This link joins a robot's forearm-roll reducer to its wrist. Measured from that reducer's front face, along its axis, the wrist's bending axis lies 290 mm ahead. The roll reducer is Ø80, with twelve M3 screws on Ø74, and leads and air tubes come through its middle. A Ø5 pin stops the roll: it is pressed 14 mm deep into the link's rear face, 44.5 mm below the axis, and its free 6 mm cross a gap of 2 mm and run 4 mm deep in a groove of the elbow. The wrist body is 68 mm wide and swings 120° both ways; its nose is Ø63 and ends 89 mm from the bending axis. On one side a reducer bears 41 mm from the mid-plane (pilot Ø50, eight M3 on Ø56.5). On the other, at the same distance, a journal needs a Ø44 bore and four M3 on Ø52. Two 40 mm square motors, each 92 mm long, drive the wrist from opposite sides by AT3 belts of 300 and 399 mm, on 36-tooth pulleys. On top, an outlet for air and signals needs a seat of 60 × 36 mm with four M3, its middle 132 mm ahead of the roll reducer's front face. The load is 180 N, 142 mm beyond the bending axis. We build 300 a year, for use in coolant mist.

Two motors, two belts and a cable way have to fit inside the link, so it is a hollow box with a fork at its end. A356, cored and sand-cast, suits that at this volume. The outer walls are at least 4.5 mm thick, the prongs' inner ones 4 mm.

The belts place the motors (300 − 108) / 2 = 96 mm and (399 − 108) / 2 = 145.5 mm behind the bending axis. Their bodies then stand 9.5 mm apart. Lying crosswise, each needs 92 mm, and the box is 104 mm wide before its covers.

The prongs are 72 mm apart, for 2 mm of air on each side of the wrist. Their root lies 65 mm behind the axis, and the box tapers toward it, so the nose can fold back to 120°. Both wrist seats are milled in one clamping.

Toward the elbow the box blends into a round neck of Ø98. The roll reducer sits 15 mm deep in it. A flat on top takes the outlet for air and signals.

CAD program (FreeCAD, mm):

```python
"""Forearm. X runs forward along the roll axis and Z up, from an origin 112 mm behind the roll reducer's front face; the wrist's reducer is on the +Y side.
J4 is the roll, J5 the wrist's bending, J6 the turn of the flange on its nose."""

import math
import FreeCAD as App
import Part
from FreeCAD import Vector

FOREARM = 402
BELT_SIDE, CABLE_SIDE = SIDES = (1, -1)
DRAFT, STOCK, CORE_PRINT = 1.1, 2, 20
LEAD_IN = 0.5
DRIVEN = 0.01
THREAD = {3: 0.5, 4: 0.7, 5: 0.8}
DOWEL_L = {3: 8}  # of the diamond pins, by diameter; half stands in each piece
MARK_W, MARK_DEPTH = 3, 1.5  # an axis is at its reference angle when a gauge drops into the slots on both of its links
J4_PIN_R = 44.5
J4_PIN_D = 5
J4_PIN_IN = 14
J4_SEAT = 112
NECK_X, NECK_END, NECK_R, FORE_X, FORE_WALL = 97, 143, 49, 192, 4.5
PRONG_IN, PRONG_OUT, PRONG_ROOT, PRONG_R = 36, 52, 337, 41
FORE = [(FORE_X + 5, -44, 5), (262, 250, 300), (FOREARM, 0, PRONG_R), (262, -250, 300), (FORE_X + 5, 44, 5)]
FORE_SCREWS = [(FOREARM + 36.5, 0), *((x, s * z) for s in SIDES for x, z in ((FORE_X + 5, 42), (290, 44), (370, 38.5)))]
J5_MOTOR_X, J6_MOTOR_X, FORE_TIE_X = 306, 256.5, 206
NECK_MARK_X = 114
OUTLET_X = 244
OUTLET_Z = 52
OUTLET_L = 60
OUTLET_W = 36
COVER_SCREW = 3
# J4 reducer
J4_OD, J4_PCD, J4_SCREW, J4_BORE, J4_DOWEL = 80, 74, 3, 19, 3
HAT_SCREWS = 12
# J5 reducer
J5_OD, J5_PCD, J5_SCREW, J5_SCREWS, J5_PILOT, J5_UNIT_SEAT, J5_DOWEL = 63, 56.5, 3, 8, 50, 41, 3
# J5 journal
BEARING_OD = 42
JOURNAL_FLANGE, JOURNAL_PCD, JOURNAL_SCREW, JOURNAL_SCREWS = 60, 52, 3, 4
# Forearm cable tie: the bundle's radius, and the cast arm that it is tied to
TIE_RADIUS, TIE_REACH, TIE_THICK, TIE_DEEP = 7.5, NECK_R - 3, 4.5, 10
TONGUE = 4
# Wrist motor plate
WRIST_SLOTS, WRIST_SCREW = [(x, s * 28) for x in (-13, 13) for s in SIDES], 4


def pos(x, y, z=0):
    return App.Placement(Vector(x, y, z), App.Rotation())


def turn_z(angle):
    return App.Placement(Vector(0, 0, 0), App.Rotation(Vector(0, 0, 1), angle))


def side(s, y, x=0, z=0):
    """A place on side s of a link, looking outward."""
    return App.Placement(Vector(x, s * y, z), App.Rotation(Vector(1, 0, 0), -90 * s))


def ahead(x, y=0, z=0):
    return App.Placement(Vector(x, y, z), App.Rotation(Vector(1, 0, 1), 180))


def behind(x, y=0, z=0):
    return App.Placement(Vector(x, y, z), App.Rotation(Vector(0, 1, 0), -90))


def up(z):
    return pos(0, 0, z)


def put(place, shape):
    return shape.transformed(place.toMatrix())


def ring(place, pcd, count):
    start = 180 / count
    return [place * turn_z(start + k * 360 / count) * pos(pcd / 2, 0) for k in range(count)]


def spots(place, points):
    return [place * pos(*p) for p in points]


def outline(circles, inset=0.0):
    """The wire of a band that is wrapped anticlockwise round circles (x, y, r)."""
    circles, runs = [(x, y, r - inset) for x, y, r in circles], []
    for (x0, y0, r0), (x1, y1, r1) in zip(circles, circles[1:] + circles[:1]):
        runs.append(math.atan2(y1 - y0, x1 - x0) - math.acos((r0 - r1) / math.hypot(x1 - x0, y1 - y0)))

    def point(c, a):
        return Vector(c[0] + c[2] * math.cos(a), c[1] + c[2] * math.sin(a), 0)

    edges = []
    for k, c in enumerate(circles):
        a, b = runs[k - 1], runs[k]
        turn = (b - a) % math.tau
        edges.append(Part.Arc(point(c, a), point(c, a + turn / 2), point(c, b)).toShape())
        edges.append(Part.LineSegment(point(c, b), point(circles[(k + 1) % len(circles)], b)).toShape())
    return Part.Wire(edges)


def upright(circles, inset, y):
    """A side outline, standing at y."""
    return put(App.Placement(Vector(0, y, 0), App.Rotation(Vector(1, 0, 0), 90)), outline(circles, inset))


def oblong(x0, x1, y0, y1, r):
    """The corner circles of a rounded rectangle."""
    return [(x0 + r, y0 + r, r), (x1 - r, y0 + r, r), (x1 - r, y1 - r, r), (x0 + r, y1 - r, r)]


def drafted(circles, half, inset=0.0):
    """A side outline drawn out to both sides of the parting, with draft."""
    end = inset - rim(half)
    return Part.makeLoft([upright(circles, end, -half), upright(circles, inset, 0), upright(circles, end, half)], True, True)


def rim(half):
    """The inset at the parting that gives an outline its size this far from it."""
    return -half * math.tan(math.radians(DRAFT))


def slab(circles, y0, y1, inset=0.0, edge=0):
    """A side outline drawn straight from y0 to y1, its edges rounded."""
    solid = Part.Face(upright(circles, inset, y0)).extrude(Vector(0, y1 - y0, 0))
    return solid.makeFillet(edge, [e for e in solid.Edges if e.BoundBox.YLength < 0.01]) if edge else solid


def rod(place, d, length):
    """A cylinder that stands on a place; a negative length goes into it."""
    return put(place, Part.makeCylinder(d / 2, abs(length), Vector(0, 0, min(length, 0))))


def cone(place, d0, d1, length):
    return put(place, Part.makeCone(d0 / 2, d1 / 2, length))


def block(x0, x1, y0, y1, z0, z1):
    return Part.makeBox(x1 - x0, y1 - y0, z1 - z0, Vector(x0, y0, z0))


def both(solid):
    return [solid, solid.mirror(Vector(0, 0, 0), Vector(0, 1, 0))]


def joined(shape, *more):
    return shape.fuse(list(more)).removeSplitter()


def turned(points):
    """A solid of revolution about Z, from its (radius, z) points."""
    points = [Vector(r, 0, z) for r, z in points]
    return Part.Face(Part.makePolygon(points + points[:1])).revolve(Vector(0, 0, 0), Vector(0, 0, 1), 360)


def faced(place, stock=STOCK + 3):
    """All that stands above a plane is milled away."""
    return [rod(place, 1200, stock)]


def pocket(place, region, stock):
    """A milled floor: what stands up to stock above it, within the region, is removed."""
    return [put(place, Part.Face(region).extrude(Vector(0, 0, stock)))]


def bored(place, d, depth, seat=False):
    """A milled round recess; a seat is finished to H7 and has a lead-in."""
    if seat:
        return [put(place, turned([(0, 0), (d / 2 + LEAD_IN, 0), (d / 2, -LEAD_IN), (d / 2, -depth), (0, -depth)]))]
    return [rod(place, d, -depth)]


def slot(length, width):
    return outline([(s * (length - width) / 2, 0, width / 2) for s in SIDES])


def marked(place, length):
    """A slot for the zeroing gauge, along the X of a place on the surface."""
    return pocket(place * up(-MARK_DEPTH), slot(length, MARK_W), MARK_DEPTH + 1)


def drill_point(d):
    """The height of a drill's 140 degree point."""
    return d / 2 * math.tan(math.radians(20))


def drilled(place, d, depth):
    return [put(place, turned([(0, 0), (d / 2, 0), (d / 2, -depth), (0, -depth - drill_point(d))]))]


def tapped(places, d, depth):
    drill, deep = tap_drill(d), depth + 2 * THREAD[d]
    hole = turned([(0, 0), (d / 2, 0), (d / 2, -depth), (drill / 2, -depth), (drill / 2, -deep), (0, -deep - drill_point(drill))])
    return [put(p, hole) for p in places]


def doweled(place, d, through=0):
    """Reamed for half of a dowel, or through a wall."""
    return drilled(place, d, through + 2 if through else DOWEL_L[d] / 2 + 1)


def tap_drill(d):
    return round(d - THREAD[d] + 0.01, 1)


J5_MOTOR_AT, J6_MOTOR_AT = side(BELT_SIDE, J5_UNIT_SEAT, J5_MOTOR_X), side(CABLE_SIDE, J5_UNIT_SEAT, J6_MOTOR_X)
FORE_TIE_AT = behind(FORE_TIE_X) * turn_z(180)
FORE_EARTH_AT = side(CABLE_SIDE, 24, 220, -26)
J4_PIN_AT = behind(NECK_X, 0, -J4_PIN_R)
OUTLET_SCREWS = [(-OUTLET_L / 2 + 12, s * 13.5) for s in SIDES] + [(OUTLET_L / 2 - 5, s * 13.5) for s in SIDES]


def dowel_at(place, pcd):
    """Midway between two screws of a ring."""
    return place * pos(pcd / 2, 0)


def earth_boss(place, root):
    """For a link's bonding lugs, with a web from the wall at root."""
    return put(place * up(STOCK), Part.Face(outline([(0, 0, 5.5), (*root, 3)])).extrude(Vector(0, 0, -12)))


def earth_thread(place):
    return [bored(place * up(STOCK + 0.5), 13, STOCK + 0.5), tapped([place], 5, 12)]


def tie_arm(place):
    """Cast from the wall to the harness, with a tongue for its cable tie."""
    return [put(place, block(TIE_RADIUS, TIE_REACH, -TIE_THICK / 2, TIE_THICK / 2, 6, 6 + TIE_DEEP)),
            put(place, block(TIE_RADIUS, TIE_RADIUS + TONGUE, -TONGUE, TONGUE, -6, 6 + TIE_DEEP))]


def cheek_seats(x, z, inner):
    """The outer link of a fork joint: the reducer's seat on the belt side, the journal's on the cable side."""
    cuts, wall = [], J5_UNIT_SEAT - inner
    for s, flange, pilot, pcd, screw, screws in ((BELT_SIDE, J5_OD, J5_PILOT, J5_PCD, J5_SCREW, J5_SCREWS),
                                                 (CABLE_SIDE, JOURNAL_FLANGE, BEARING_OD + 2, JOURNAL_PCD, JOURNAL_SCREW, JOURNAL_SCREWS)):
        seat = side(s, J5_UNIT_SEAT, x, z)
        cuts.append(bored(seat * up(STOCK + 1), flange + 1, STOCK + 1))
        cuts.append(bored(seat, pilot, wall + 1, seat=True))
        cuts.append(tapped(ring(seat, pcd, screws), screw, wall + 2 * THREAD[screw]))
    cuts.append(doweled(dowel_at(side(BELT_SIDE, J5_UNIT_SEAT, x, z), J5_PCD), J5_DOWEL, wall))
    return cuts


def cheek_cores(x, z, inner):
    return [rod(side(s, inner - 1, x, z), d - 2 * STOCK - 1, J5_UNIT_SEAT + STOCK + 2 - inner) for s, d in ((BELT_SIDE, J5_PILOT), (CABLE_SIDE, BEARING_OD + 2))]


def trays(circles, wall, floor, top, screws, screw, x=0, z=0):
    """The cores of the rooms under a pair of side covers, with their prints; the screws' bosses and the joint's seats stay metal."""
    inset, end = wall + rim(top - floor), top + CORE_PRINT
    core = Part.makeLoft([upright(circles, inset, floor), upright(circles, inset - rim(end - floor), end)], True, True)
    core = core.makeFillet(2, [e for e in core.Edges if abs(e.CenterOfMass.y - floor) < 0.01])
    core = core.cut([cone(side(1, floor - 1, *p), 2 * screw + 3, 2 * screw + 3.1, top + STOCK + 1 - floor) for p in screws])
    seats = [rod(side(s, floor - 1, x, z), d, J5_UNIT_SEAT + STOCK + 1 - floor) for s, d in ((BELT_SIDE, J5_OD), (CABLE_SIDE, JOURNAL_FLANGE))]
    return [half.cut(seat) for half, seat in zip(both(core), seats)]


def tube_seat(place, bore, wall):
    """The bore of a cable guide tube, and the recess in which the reducer traps its collar."""
    return [bored(place, bore + 6, 2), bored(place * up(-2), bore - 1, wall - 2, seat=True)]


def neck_section(x, corners, middles, size):
    """Eight arcs round the forearm's axis, through the (y, z) of one quadrant."""
    (a, b), (flank, corner, top) = corners, middles
    way = [(a[0], -a[1]), flank, a, corner, b, top]
    way += [(-b[0], b[1]), (-corner[0], corner[1])]
    way += [(-y, -z) for y, z in way]
    points = [Vector(x, size * y, size * z) for y, z in way]
    return Part.Wire([Part.Arc(points[k], points[k + 1], points[(k + 2) % 16]).toShape() for k in range(0, 16, 2)])


def polar(a):
    return (NECK_R * math.cos(math.radians(a)), NECK_R * math.sin(math.radians(a)))


def round_at(x, inset=0):
    return neck_section(x, (polar(30), polar(60)), (polar(0), polar(45), polar(90)), 1 - inset / NECK_R)


def square_at(x, inset=0):
    return neck_section(x, ((51, 40), (43, 46)), ((51.8, 0), (48.3, 44.3), (0, 48.5)), 1 - inset / NECK_R)


def neck_tube(x, inset=0):
    """The round part of the neck, from x to its end."""
    return rod(ahead(x) * turn_z(30), 2 * (NECK_R - inset), NECK_END - x)


wall = FORE_WALL + 0.3
tray_shape = [(FORE_X + 17, -41.2, 8), *FORE[1:4], (FORE_X + 17, 41.2, 8)]

neck = joined(neck_tube(NECK_X - STOCK - 2),
              Part.makeLoft([round_at(NECK_END), square_at(FORE_X - 7), square_at(FORE_X + 3)], True, True))
skin = joined(drafted(FORE, PRONG_OUT + STOCK, rim(PRONG_OUT)), neck)
skin = joined(skin, drafted(oblong(OUTLET_X - OUTLET_L / 2 - 1, OUTLET_X + OUTLET_L / 2 + 1, 46, OUTLET_Z + STOCK, 1), OUTLET_W / 2 + 1))

gap = drafted(oblong(PRONG_ROOT, FOREARM + 62, -66, 66, 6), PRONG_IN)
strips = [block(J6_MOTOR_X - 21, PRONG_ROOT - 2, 31, J5_UNIT_SEAT + STOCK, *sorted((s * 22, s * 34))) for s in SIDES]

room = slab(tray_shape, -PRONG_IN, PRONG_IN, FORE_WALL - 0.3, 2).common(block(0, PRONG_ROOT - FORE_WALL - 0.5, -60, 60, -60, 60))
neck_room = joined(neck_tube(J4_SEAT + 10, wall), Part.makeLoft([round_at(NECK_END, wall), square_at(FORE_X - 7, wall)], True, True))
room = joined(room, neck_room)
room = joined(room, rod(ahead(FORE_X - 8), 2 * (NECK_R - wall) - 2, 23), rod(ahead(J4_SEAT - 5), J4_BORE - 6, 20))
room = joined(room, *trays(tray_shape, FORE_WALL, PRONG_IN + 4, PRONG_OUT, FORE_SCREWS, COVER_SCREW - 0.25, FOREARM))
room = joined(room, slab(oblong(FORE_X + 18, J5_MOTOR_X + 23, -22.5, 22.5, 4), -PRONG_IN - 6, PRONG_IN + 6))
room = room.cut([half for strip in strips for half in both(strip)]).removeSplitter()
# windows to the cable tie from both sides, and to the plugs of the J5 and the J6 motor
room = joined(room, slab(oblong(FORE_X + 14, J6_MOTOR_X - 21.5, -36, 36, 4), -PRONG_IN - 6, PRONG_IN + 6))
room = joined(room, slab(oblong(J5_MOTOR_X - 22, J5_MOTOR_X + 23, 10, 36, 4), -PRONG_OUT, 0))
room = joined(room, slab(oblong(FORE_X + 18, J6_MOTOR_X + 22, -36, -10, 4), 0, PRONG_OUT))
room = room.cut([*tie_arm(FORE_TIE_AT), earth_boss(FORE_EARTH_AT, (0, -20))]).removeSplitter()
room = joined(room, *cheek_cores(FOREARM, 0, PRONG_IN))
room = joined(room, rod(ahead(J4_SEAT - STOCK), J4_OD - 2 * STOCK - 1, NECK_X - CORE_PRINT - J4_SEAT))

# The raw casting: its skin less its cores
forearm = skin.cut(room).cut(gap).removeSplitter()

cuts = [faced(behind(NECK_X)), bored(behind(NECK_X), J4_OD, J4_SEAT - NECK_X, seat=True)]
cuts += tube_seat(behind(J4_SEAT), J4_BORE, 11)
cuts.append(tapped(ring(behind(J4_SEAT), J4_PCD, HAT_SCREWS), J4_SCREW, 11))
cuts.append(doweled(dowel_at(behind(J4_SEAT), J4_PCD), J4_DOWEL))
for s in SIDES:
    cuts.append(faced(side(s, PRONG_OUT)))
    cuts.append(tapped([side(s, PRONG_OUT, *p) for p in FORE_SCREWS], COVER_SCREW, 7.5))
cuts += cheek_seats(FOREARM, 0, PRONG_IN)
for motor in (J5_MOTOR_AT, J6_MOTOR_AT):
    cuts.append(pocket(motor, outline(oblong(-27, 27, -38, 38, 6.5)), STOCK + 1))
    cuts.append(tapped(spots(motor, WRIST_SLOTS), WRIST_SCREW, 11.5))
cuts.append(faced(up(OUTLET_Z)))
cuts.append(pocket(pos(OUTLET_X, 0, OUTLET_Z - 9), outline(oblong(-15, 19, -12, 12, 6.5)), 9))
cuts.append(tapped(spots(pos(OUTLET_X, 0, OUTLET_Z), OUTLET_SCREWS), 3, 8))
cuts.append(drilled(J4_PIN_AT, J4_PIN_D - DRIVEN, J4_PIN_IN + 1))
cuts += earth_thread(FORE_EARTH_AT)
cuts.append(marked(pos(NECK_MARK_X, 0, NECK_R), 12))  # J4
cuts.append(marked(pos(FOREARM, -PRONG_IN - 3, PRONG_R) * turn_z(90), 12))  # J5
for tools in cuts:
    forearm = forearm.cut(tools)

result = forearm.removeSplitter()
Part.show(result)
```
